This part holds a swivel caster at each front corner of a low transport robot; one shape should serve right and left, 2,000 a year. Measure from the swivel axis at the caster's mounting face. The caster has a 60 mm square top plate with four M6 screws on a 48 mm square, and its wheel sweeps a 55 mm radius below. The steel base plate's top lies 57 mm down, and an upright steel web stands 33 mm inboard; both can be welded to. To let the wheel swivel, the base has a 116 mm hole about the axis, and the web is cut away up to 8 mm below the mounting face, from 52 mm behind the axis to the web's front end, 46 mm ahead of it. An aerial with an M5 stud stands on top, 16 mm outboard. The plastic cover's inside is an upright arc of 115 mm radius, centred 46 mm inboard and 19 mm rearward. Each caster carries 600 N, and up to 1,400 N in a hard stop.

The caster needs a flat seat 57 mm above the base plate with free space under it, so I bend a U from 6 mm mild steel and weld it to base and web. Its legs stand 118 mm apart inside, which leaves 4 mm beside the swivelling wheel. As a simple beam, the top sees 1,400 × 118 / 4 = 41 Nm. Across its 67 mm width, less the aerial's hole, that is about 110 MPa, under the steel's 235.

The four M6 threads and the aerial's M5 are tapped straight into the plate, so no nuts are needed above. A full-width leg would touch the cover at its outer front corner. I therefore cut the legs back to 19 mm outboard of the axis, and the top to 36 mm either side of it beyond that line. Cutting both ends alike keeps the part symmetrical front to rear, so a half turn makes the right bracket a left one.

CAD program (CadQuery, mm):

```python
"""Caster bracket."""

import cadquery as cq

CLEARANCE, PLATE_T, PLATE_R = 25, 6, 8
DECK = CLEARANCE + PLATE_T
WEB_X = 160
WEB_OUT = WEB_X + PLATE_T
CASTER_X = 199
CASTER_H = 88
CASTER_BOLTS = 48
CASTER_SPAN = 118
CASTER_EDGE = 233
CASTER_LEG = 218
AERIAL_X = 215
ENDS = (-1, 1)


def channel(width, top, radius):
    """A block from the foot of the legs to the top, with its two upper long edges rounded."""
    return (
        cq.Workplane("XY", origin=(WEB_OUT - CASTER_X, 0, leg))
        .box(CASTER_EDGE - WEB_OUT, width, top - leg, centered=(False, True, False))
        .edges("|X and >Z")
        .fillet(radius)
    )


leg = DECK - CASTER_H
bracket = channel(CASTER_SPAN + 2 * PLATE_T, PLATE_T, PLATE_R + PLATE_T).cut(channel(CASTER_SPAN, 0, PLATE_R))

bracket = (
    bracket.faces(">Z")
    .workplane(origin=(0, 0, PLATE_T))
    .rect(CASTER_BOLTS, CASTER_BOLTS, forConstruction=True)
    .vertices()
    .hole(6, PLATE_T)
)
bracket = (
    bracket.faces(">Z")
    .workplane(origin=(0, 0, PLATE_T))
    .moveTo(AERIAL_X - CASTER_X, 0)
    .hole(5, PLATE_T)
)

# clear of the cover's corner
start = CASTER_LEG - CASTER_X
corners = (
    cq.Workplane("XY", origin=(0, 0, leg))
    .pushPoints([((start + CASTER_SPAN) / 2, end * (36 + CASTER_SPAN) / 2) for end in ENDS])
    .rect(CASTER_SPAN - start, CASTER_SPAN - 36)
    .extrude(PLATE_T - leg)
)

result = bracket.cut(corners)
```
